This shaft takes the drive of a sweeping robot's side brushes from a motor above the chassis down to the inner brush and to a belt pulley. Heights count from the floor of the brush hub's 10 mm bore, which has a flat 4.25 mm from its axis, is 9 mm deep and is held by an M5 screw from below: the pulley, bore 10 mm, sits from 18 to 38 mm with its set screw at 22 mm; two bearings of 10 mm bore, 5 mm wide, with 12.9 mm inner rings, start at 46.5 and 104.5 mm inside a hollow pivot of 16 mm bore; the motor's hollow shaft, 8 mm with a flat 3.03 mm from its axis, runs from 116 to 146 mm. It turns at 120 rpm with up to 3 N m when a brush jams, among dust and grit, and 4,800 are wanted yearly.

Everything sits on one axis, so this is a turned shaft, 142 mm long and 10 mm across for hub, pulley and bearings. Stainless 303 cuts freely and needs no coating, which would upset the bearing fits.

A collar 2 mm thick stops under the lower bearing. At 12.8 mm across it touches only the inner ring. A groove just above the upper bearing takes a retaining ring, so the shaft goes in from below and is locked from above.

The top is turned down to 8 mm, with a flat for the motor. Even a 7 mm round, which fits inside that flattened end, sees only 16 x 3,000 / (π x 7³) = 45 MPa at 3 N m.

Two more flats drive the brush hub and seat the pulley's set screw. The lower end has an M5 thread 11 mm deep.

The part in CadQuery (millimetres):

```python
"""Inner spindle. Here z counts from the ground under the robot: the floor of the brush hub's bore lies at z = 57."""

import cadquery as cq

ARM_Z1 = 106
ARM_WALL = 3
BRUSH_Z = 61
SPINDLE_D, SPINDLE_Z0, PULLEY_Z, COLLAR_D = 10, 57, 75, 12.8
PIVOT_Z1 = 166.5
DRIVE_Z0 = 171


def revolved(profile):
    """A turned piece from its (radius, z) corners."""
    return cq.Workplane("XZ").polyline(profile).close().revolve(360, (0, 0, 0), (0, 1, 0))


ROOT_BEARING_Z = ARM_Z1 - ARM_WALL + 0.5
BRUSH_THREAD = 11  # depth of the M5 thread in a spindle's end
INNER_SPINDLE_Z1, DRIVE_END_D = DRIVE_Z0 + 28, 8


def inner_spindle_profile():
    r, z0, z1, groove = SPINDLE_D / 2, SPINDLE_Z0, INNER_SPINDLE_Z1, PIVOT_Z1 + 0.05
    return [(0, z0), (r - 0.4, z0), (r, z0 + 0.4), (r, ROOT_BEARING_Z - 2), (COLLAR_D / 2, ROOT_BEARING_Z - 2), (COLLAR_D / 2, ROOT_BEARING_Z), (r, ROOT_BEARING_Z),
            (r, groove), (9.6 / 2, groove), (9.6 / 2, groove + 1.1), (r, groove + 1.1),  # DIN 471 10
            (r, groove + 2.5), (r - 0.5, groove + 3), (DRIVE_END_D / 2, groove + 3), (DRIVE_END_D / 2, z1 - 0.5), (DRIVE_END_D / 2 - 0.5, z1), (0, z1)]


# distance from the axis toward +x, from z, to z
FLATS = [(4.2, SPINDLE_Z0, BRUSH_Z + 6), (4.5, PULLEY_Z, PULLEY_Z + 8), (3, DRIVE_Z0 + 2, INNER_SPINDLE_Z1)]

profile = inner_spindle_profile()

spindle = revolved(profile).cut(
    revolved([(0, SPINDLE_Z0), (2.5, SPINDLE_Z0), (2.5, SPINDLE_Z0 + BRUSH_THREAD), (2.1, SPINDLE_Z0 + BRUSH_THREAD),
              (2.1, SPINDLE_Z0 + BRUSH_THREAD + 2), (0, SPINDLE_Z0 + BRUSH_THREAD + 3.26)]))

for x, z0, z1 in FLATS:
    spindle = spindle.cut(
        cq.Workplane("XY").box(20 - x, 40, z1 - z0, centered=(False, True, False)).translate((x, 0, z0)))

result = spindle
```
